Design the moving table of a covered ball screw slide. Datum: its own middle, z from the bed.

Below is a guide block with its top at z = 24, 60 wide, its datum side at -x, with four M4 threads at (±22.5, ±17.5), 4.5 deep. The screw, 16 thick, runs at z = 44. Its nut has a 28 body 47 long and, at its +y end, a flange 10 thick, 48 across with 40 flats, with four M5 screws on a 38 circle. On top, a tool plate needs six M5 threads at z = 76, rows 73 apart, 30 pitch. A sensor flag takes two M3 screws at y = ±15, z = 65.5 on the +x side.

It may be 85 long and wide. Walls stand to z = 55 with 63 between the beads near their tops and 69 below z = 38, and the +y end is open for assembly; a fixed cover, 60 wide, hangs from z = 74 down to z = 64. So it has to come out between the two. Rubber stops, crosses 36 each way whose notches clear the nut's screw heads, on blocks up to 42 wide, meet it on the screw's axis with 3.3 kN; the slide should stay short.

Payload 25 kg, push 1,020 N. 500 a year, for several strokes.

The way out under the cover gives a section with undercuts on both sides. An extrusion has them for nothing, so this is a length of 6063-T6 profile, 80 long, milled where it mates and anodised.

A neck 6 thick passes between wall and cover with 1.5 on each side, and ends in wings 10 wide that take the tool screws. Half the payload, 123 N, bends the neck at the block screws' holes with 14 mm of lever: about 7 MPa.

The waist is 36 wide, which leaves 4 beside the nut's bore. The bore is 28.1, loose enough for the nut to find the screw's axis. The sole is 8.5 thick, and a lip beside the block's datum side sets it straight; the other lip has 0.3 of play.

Both ends are cut back by 10 over a width of 50. One recess sinks the nut's flange and the other lets a stop in, so neither makes the slide longer.

The part in build123d (millimetres):

```python
"""Carriage. Its origin lies under its middle, level with the module's underside."""

import math
from build123d import *

LEAD_IN = 0.5  # chamfer on the nut's bore and the lips
PITCH = {2: 0.4, 2.5: 0.45, 3: 0.5, 4: 0.7, 5: 0.8}
CLEAR = {2: 2.4, 2.5: 2.9, 3: 3.4, 4: 4.5, 5: 5.5}
COUNTERBORE = {4: 8, 5: 9.5}
DRILL_POINT = 140
M3_FLAG = (3, 6, 7.5)
M5_BLIND = (5, 13, 15.5)
M5_LOAD = (5, 12, 15)
GUIDE_H = 16  # rail and block together
BLOCK_W = 60
BLOCK_HOLES = (45, 35)
SEAT_Z = 8  # rail seat
BLOCK_Z = SEAT_Z + GUIDE_H
AXIS_Z = BLOCK_Z + 20
WALL_Z = 55
COVER_Z = 74
WING_Z = COVER_Z + 2
COVER_SKIRT_Z = 64
CARRIAGE_L, CARRIAGE_W, WING_W, WING_CHAMFER = 80, 83, 10, 0.5
LOAD_ROWS, LOAD_PITCH = 73, 30
NECK_Z = (WALL_Z + 1.5, COVER_SKIRT_Z - 1.5)  # passes between the wall and the cover
WAIST_W, SOLE_W, SOLE_T = 36, 65, 8.5  # the sole comes in from the open end, under the beads of the walls
LIP_H, LIP_RELIEF = 2, 0.3  # the lip at -x bears on the block's datum side, and the other is clear of it
END_RECESS_W, END_RECESS = 50, 10  # each end is cut back under the cover, for the nut's flange and the buffers
CARRIAGE_END = CARRIAGE_L / 2 - END_RECESS
BLOCK_SCREW_Z = BLOCK_Z + 8
SCREW_WAY = 18
NUT_D, NUT_L, NUT_PCD = 28, 57, 38
FLANGE_T = 10
NUT_SEAT_D, NUT_SEAT_DEPTH = NUT_D + 0.1, NUT_L - FLANGE_T + 1  # a bored pilot, with play for the tolerances of guide and seats
FLAG_SCREW_Y, FLAG_SCREW_Z = 15, 65.5
X = Vector(1, 0, 0)
Y = Vector(0, 1, 0)
UP = (Align.CENTER, Align.CENTER, Align.MIN)


def pair(x, *rest):
    return [(-x, *rest), (x, *rest)]


def square(pcd):
    """Four holes at 45 degrees on a bolt circle."""
    a = pcd / 2 * math.cos(math.radians(45))
    return pair(a, -a) + pair(a, a)


BLOCK_SCREWS = [p for way in (-1, 1) for p in pair(BLOCK_HOLES[0] / 2, way * BLOCK_HOLES[1] / 2)]
LOAD_HOLES = [p for k in (-1, 0, 1) for p in pair(LOAD_ROWS / 2, k * LOAD_PITCH)]
NUT_SCREWS = [(x, AXIS_Z + z) for x, z in square(NUT_PCD)]


def across(y):
    """The plane of a cross-section: its x is the module's x, its y the module's z."""
    return Plane.XZ.offset(-y)


def at_y(y, spots):
    return [(x, y, z) for x, z in spots]


def at_z(z, spots):
    return [(x, y, z) for x, y in spots]


def facing(way, points):
    """Places on a face that looks this way, for holes and screws."""
    return [Location(Plane(origin=point, z_dir=way)) for point in points]


def mirrored(half):
    return half + [(-x, z, r) for x, z, r in reversed(half)]


def outline(corners, plane=Plane.XY):
    with BuildSketch(plane) as shape:
        Polygon(*[corner[:2] for corner in corners], align=None)
        for u, v, radius in corners:
            if radius:
                fillet(shape.vertices().sort_by_distance((u, v, 0))[0], radius)
    return shape.sketch


def turned(points):
    """Half the section of a round piece about z, from (diameter, z)."""
    return outline([(d / 2, z, 0) for d, z in points], Plane.XZ)


def tapped_hole(d, thread, drilled):
    """The room of a blind tapped hole, below z = 0."""
    core = d - PITCH[d]
    point = core / 2 / math.tan(math.radians(DRILL_POINT / 2))
    with BuildPart() as room:
        revolve(turned([(0, 0), (d, 0), (d, -thread), (core, -thread), (core, -drilled), (0, -drilled - point)]), Axis.Z)
    return room.part


def seat(d, depth):
    """The room of a bore with its lead-in, below z = 0."""
    with BuildPart() as room:
        revolve(turned([(0, 0), (d + 2 * LEAD_IN, 0), (d, -LEAD_IN), (d, -depth), (0, -depth)]), Axis.Z)
    return room.part


def carriage_section(stock=0):
    """Sole, waist, neck and wings; as extruded, it has stock on the block's seat, its lips, the sole's sides and the wing tops."""
    side, inner, foot = CARRIAGE_W / 2, CARRIAGE_W / 2 - WING_W, BLOCK_Z - LIP_H
    sole, edge = BLOCK_Z + SOLE_T, WING_CHAMFER + stock
    half = [
        (SOLE_W / 2 + stock, foot, stock), (SOLE_W / 2 + stock, sole, stock),
        (WAIST_W / 2, sole, 2), (WAIST_W / 2, NECK_Z[0], 2), (side, NECK_Z[0], 0.5),
        (side, WING_Z - WING_CHAMFER, 0), (side - edge, WING_Z + stock, 0), (inner + edge, WING_Z + stock, 0),
        (inner, WING_Z - WING_CHAMFER, 0), (inner, NECK_Z[1], 1),
    ]
    datum, clear = stock - BLOCK_W / 2, BLOCK_W / 2 + LIP_RELIEF - stock
    return mirrored(half) + [(datum - LEAD_IN, foot, 0), (datum, foot + LEAD_IN, 0), (datum, BLOCK_Z - stock, 0),
                             (clear, BLOCK_Z - stock, 0), (clear, foot + LEAD_IN, 0), (clear + LEAD_IN, foot, 0)]


with BuildPart() as carriage:
    extrude(outline(carriage_section(), across(0)), CARRIAGE_L / 2, both=True)
    with Locations((0, -CARRIAGE_L / 2, 0), (0, CARRIAGE_L / 2, 0)):
        Box(END_RECESS_W, 2 * END_RECESS, WING_Z, align=UP, mode=Mode.SUBTRACT)
    with Locations(*facing(Y, [(0, CARRIAGE_END, AXIS_Z)])):  # seat of a DIN 69051 nut, body 28
        Hole(SCREW_WAY / 2)
        add(seat(NUT_SEAT_D, NUT_SEAT_DEPTH), mode=Mode.SUBTRACT)
    with Locations(*facing(Y, at_y(CARRIAGE_END, NUT_SCREWS))):
        add(tapped_hole(*M5_BLIND), mode=Mode.SUBTRACT)
    with Locations(*at_z(NECK_Z[1], BLOCK_SCREWS)):
        CounterBoreHole(CLEAR[4] / 2, COUNTERBORE[4] / 2, NECK_Z[1] - BLOCK_SCREW_Z)
    with Locations(*at_z(WING_Z, LOAD_HOLES)):
        add(tapped_hole(*M5_LOAD), mode=Mode.SUBTRACT)
    with Locations(*facing(X, [(CARRIAGE_W / 2, y, z) for y, z in pair(FLAG_SCREW_Y, FLAG_SCREW_Z)])):
        add(tapped_hole(*M3_FLAG), mode=Mode.SUBTRACT)

result = carriage.part
```
